The lidar of our robot looks out through an open slot at the waist, and I need the slot's lower lining. Measure from the lidar's axis and its foot. The lidar is 103 mm across and its window runs from 14 to 60 mm height. Nothing may stand in front of it.

The lining rests on a collar whose top is 22.2 mm below the lidar's foot. The collar's rim is an oval, 144 mm ahead of the axis and 230 mm to each side. Its edge is rounded, and the flat top begins some 12 mm further in. The torso's side covers begin 84 mm behind the axis. Two upright walls stand on the lining behind the lidar, and a sponge strip seals it to the lidar's body. Rain blows in and must run out, not toward the lidar. No load but a hand that wipes it. 100 a year.

Rain and sight ask for the same thing: a floor that falls away from the lidar on all sides. I make it a shallow cone about the lidar's axis. It starts level with the window's lower edge and falls some 33 mm to the rim, where large radii blend it into a flat border.

It is vacuum formed in ABS, 3 mm thick. A shallow cone releases easily, and a hand is the only load. At the sides the border's underside lies 0.2 mm above the collar, which is the glue line. In front the lining does not reach the collar: it ends 143 mm from the axis, and the cone runs out into the flat only at 162 mm. Over the middle 240 mm this leaves a gap, at the centre 6 mm where the collar's flat top begins, 4 mm at its narrowest and 8.4 mm at the outer edge, where rain would blow in under the lining. So an unbroken bead of elastic adhesive sealant that suits ABS, 250 mm long, closes the bond there. It is laid along the edge of the collar's flat top before the lining is set down, and stands 2 mm higher than the gap: 8 mm at the centre, and less and less toward both ends, where it runs into the glue line. The lining then squeezes it tight all along, and little oozes out.

The outline is routed afterwards. In front it follows the collar's oval. At the sides it stops 1 mm short of the torso covers and then steps in to pass between them. A notch of 54 mm radius goes round the lidar and leaves 2.5 mm for the sponge strip, so the lidar never touches hard plastic.

The model, in build123d:

```python
"""Slot floor, drawn where it stands in the robot: -y is ahead and z is up. The lidar's axis is at x = 0, y = -80, and its foot at z = 665."""

import math
from build123d import *

THIN = 3            # moulded, printed and small formed covers
SEAM = 1            # gap between two covers
BASE = (
    (40, 0, 356, -440, 436, 0, 3, 5.3, 3.5, 9),
    (110, 0, 370, -471, 459, 0, 3, 5.3, 3.5, 9),
    (200, 0.01, 385, -489, 483, 0, 3, 5.3, 3.5, 9.3),
    (300, 0.04, 399, -498, 495, 0, 3, 5.3, 3.5, 10.7),
    (358, 0.075, 403, -504, 501, 0, 3, 5.3, 3.5, 11.2),
    (392, 0.076, 394, -494, 497, 0, 3, 5.3, 3.5, 11.2),
    (408, 0.08, 364, -460, 474, 0, 3, 5, 3.4, 9),
    (462, 0.105, 298, -374, 392, -15, 2.8, 3.8, 2.9, 4),
    (526, 0.135, 247, -294, 290, -35, 2.4, 2.6, 2.3, 2.4),
    (555, 0.15, 232, -268, 252, -45, 2.2, 2.2, 2.1, 2.1),
    (555, 0.15, 212, -246, 228, -45, 2.2, 2.2, 2.1, 2.1),
    (555, 0.15, 190, -222, 204, -45, 2.2, 2.2, 2.1, 2.1),
    (555, 0.15, 160, -190, 174, -45, 2.2, 2.2, 2.1, 2.1),
    (555, 0.15, 120, -150, 134, -45, 2.2, 2.2, 2.1, 2.1),
)
TORSO = (
    (505, 0.15, 235, -284, 292, -45, 2.2, 2.2, 2.1, 2.1),
    (570, 0.13, 229, -254, 226, -45, 2.2, 2.2, 2.1, 2.1),
    (640, 0.04, 229, -216, 198, -40, 2.2, 2.2, 2.1, 2.1),
    (715, 0, 238, -226, 198, -45, 2.6, 2.2, 2.1, 2.1),
    (790, 0, 247, -214, 205, -40, 3.3, 2.3, 2.1, 2.1),
    (880, 0, 256, -173, 220, -12, 4.2, 2.3, 2.1, 2.1),
    (1000, 0, 267, -120, 246, 28, 5, 2.3, 2.1, 2.1),
    (1110, 0, 277, -76, 270, 64, 5.5, 2.3, 2.1, 2.1),
    (1200, 0, 285, -42, 290, 92, 5.5, 2.3, 2.1, 2.1),
    (1280, 0, 292, -12, 308, 116, 5.5, 2.3, 2.1, 2.1),
)
SCOOP_X, SCOOP_LEAN = 292, 0.29             # the hollow in each flank: its floor at the sill, and how it leans out
SCOOP_FRONT, SCOOP_RAKE, SCOOP_REAR, SCOOP_REAR_RAKE, SCOOP_BLEND = -78, 0.45, 244, 0.08, 105
SILL = 77                                   # lower edge of the base covers
SLOT_Z0 = 646
SLOT_Z1 = 789
SLOT_Y0 = 4
FLOOR_CONE = ((24, 690), (148, SLOT_Z0, 80), (290, SLOT_Z0, 200), (330, SLOT_Z0 - 4), (330, 610), (24, 610))        # (radius about the lidar, z)
LIDAR_Y = -80
LIDAR_D = 103


def shape(corners):
    """A face in XY through corners (u, v) or (u, v, radius)."""
    points, path = [Vector(*corner[:2]) for corner in corners], []
    for k, corner in enumerate(corners):
        here = points[k]
        if len(corner) < 3:
            path.append((here, None, here))
            continue
        back, on = (points[k - 1] - here).normalized(), (points[(k + 1) % len(points)] - here).normalized()
        half = math.acos(back.dot(on)) / 2
        leg, middle = corner[2] / math.tan(half), (back + on).normalized() * (corner[2] / math.sin(half) - corner[2])
        path.append((here + back * leg, here + middle, here + on * leg))
    edges = []
    for (start, middle, end), following in zip(path, path[1:] + path[:1]):
        if middle is not None:
            edges.append(Edge.make_three_point_arc(start, middle, end))
        if (following[0] - end).length > 1e-6:
            edges.append(Edge.make_line(end, following[0]))
    face = Face(Wire(edges))
    return face if face.normal_at().Z > 0 else -face


def mirrored(corners):
    """The whole outline from its left half."""
    return [*corners, *[(-x, *rest) for x, *rest in reversed(corners) if x]]


def grown(face, amount):
    wider = Face(face.outer_wire().offset_2d(amount, kind=Kind.INTERSECTION))
    return wider if wider.normal_at().Z > 0 else -wider


def prism(plane, face, start, end):
    return Solid.extrude(plane.offset(start) * face, plane.z_dir * (end - start))


def along_z(face, z0, z1):
    return prism(Plane.XY, face, z0, z1)


def rod(d, start, end):
    way = Vector(end) - Vector(start)
    return Solid.make_cylinder(d / 2, way.length, Plane(start, z_dir=way))


def turned(profile, inset=0):
    """A solid of revolution about z from corners (radius, z)."""
    return Solid.revolve(Plane.XZ * (grown(shape(profile), -inset) if inset else shape(profile)), 360, Axis.Z)


def blend(rows, level):
    """The row at a fractional level, on the cubic B-spline that the rows control."""
    k = max(0, min(int(level), len(rows) - 2))
    t = level - k
    b, c = rows[k], rows[k + 1]
    a = rows[k - 1] if k else [2 * p - q for p, q in zip(b, c)]
    d = rows[k + 2] if k + 2 < len(rows) else [2 * q - p for p, q in zip(b, c)]
    weights = (1 - t) ** 3, 3 * t ** 3 - 6 * t * t + 4, -3 * t ** 3 + 3 * t * t + 3 * t + 1, t ** 3
    return [sum(w * v for w, v in zip(weights, column)) / 6 for column in zip(a, b, c, d)]


def ease(t):
    t = max(0.0, min(1.0, t))
    return t ** 3 * (10 - 15 * t + 6 * t * t)


def on_skin(rows, turn, level):
    """A point of a body; turn runs from 0 at the front over 90 at the left flank to 180 at the rear."""
    z, rise, half, front, rear, mid, *powers = blend(rows, level)
    s, c = math.sin(math.radians(turn)), math.cos(math.radians(turn)) * (rear - front) / 2
    p, q, reach = (*powers[:2], mid - front) if c > 0 else (*powers[2:], rear - mid)
    u, v = abs(s), abs(c) / reach
    r = 1 / max(u, v)
    for _ in range(7):
        r -= r * ((r * u) ** p + (r * v) ** q - 1) / (p * (r * u) ** p + q * (r * v) ** q)
    x, y = half * r * u, mid - r * c
    z += rise * y
    if rows is BASE:
        up = z - SILL
        deep = 8 * math.log1p(math.exp((x - SCOOP_X - SCOOP_LEAN * up) / 8))
        x -= deep * ease((y - SCOOP_FRONT + SCOOP_RAKE * up) / SCOOP_BLEND) * ease((SCOOP_REAR - SCOOP_REAR_RAKE * up - y) / SCOOP_BLEND)
    return Vector(math.copysign(x, s), y, z)


def steps(start, end, pitch):
    count = max(4, round(abs(end - start) / pitch))
    return [start + (end - start) * k / count for k in range(count + 1)]


def liner_outline(level, step, back):
    """The plan of the slot's floor or ceiling: the torso's front, a step in for the sides, and a notch for the lidar."""
    front = [on_skin(TORSO, turn, level) for turn in steps(-112, 112, 4)]
    inside, notch = min(front[len(front) // 2:], key=lambda p: abs(p.Y - step - 20)).X - 8, LIDAR_D / 2 + 2.5
    with BuildSketch() as outline:
        with BuildLine():
            edge = Spline([(p.X, p.Y) for p in front])
            Line(edge @ 1, edge @ 0)
        make_face()
        add(shape(mirrored([(300, -300), (300, step), (inside, step, 3), (inside, step + 20), (notch, back), (notch, LIDAR_Y - notch, notch - 1)])), mode=Mode.INTERSECT)
    return outline.face() if outline.face().normal_at().Z > 0 else -outline.face()


def floor_outline():
    return liner_outline(2.1, SLOT_Y0 - SEAM, -48)


def liner_form(cone, depth):
    """The cone under a liner, with a flat tip."""
    (r, tip), foot = cone[0], cone[-1][1]
    return (turned(cone, depth) + rod(2 * r + 12, (0, 0, foot + math.copysign(depth, tip - foot)), (0, 0, tip + math.copysign(8, foot - tip)))).moved(Location((0, LIDAR_Y, 0)))


# In front a bead of sealant, laid when the floor is bonded, fills the gap down to the collar.
with BuildPart() as floor:
    add(liner_form(FLOOR_CONE, 0) & along_z(floor_outline(), SLOT_Z0 - 10, SLOT_Z1))
    add(liner_form(FLOOR_CONE, THIN), mode=Mode.SUBTRACT)

result = floor.part
```
